A hollow cast robot arm has two round openings, 76 mm across, left by the supports of its sand core. Each is surrounded by a flat machined rim 112 mm in diameter with four M5 threads equally spaced on a 94 mm circle about the opening's centre. The part closes one opening against weld spatter and grinding dust; no oil stands behind it, it carries no load, it should not overhang the rim, and 800 a year are needed.

A flat rim and no pressure call for nothing more than a flat disc. It is laser cut from 2 mm DC01 sheet and powder coated; there is no bend, and both faces are alike, so it can't be fitted the wrong way round.

The disc is 110 mm across, 1 mm inside the rim all round, which hides small errors in the casting. It overlaps the opening by 17 mm on every side. Four 5.5 mm holes on the 94 mm circle leave 5.25 mm of sheet to the edge, and an 8.5 mm screw head bears fully on the disc.

CAD program (FreeCAD, mm):

```python
"""Link cover."""

import math

import FreeCAD as App
import Part
from FreeCAD import Vector

CLEAR = {3: 3.4, 4: 4.5, 5: 5.5, 6: 6.6, 8: 9, 10: 11, 16: 18}
PORT_PCD = 94
PORT_COVER = 110


def ring(z, pcd, count, start=0):
    """The seats of a screw circle."""
    angles = [math.radians(start + 360 * k / count) for k in range(count)]
    return [Vector(pcd / 2 * math.cos(a), pcd / 2 * math.sin(a), z) for a in angles]


def drilled(shape, seats, d, depth):
    return shape.cut([Part.makeCylinder(d / 2, depth + 2, at - Vector(0, 0, depth + 1)) for at in seats])


cover = Part.makeCylinder(PORT_COVER / 2, 2)
cover = drilled(cover, ring(2, PORT_PCD, 4, 45), CLEAR[5], 2)

result = cover
Part.show(result)
```
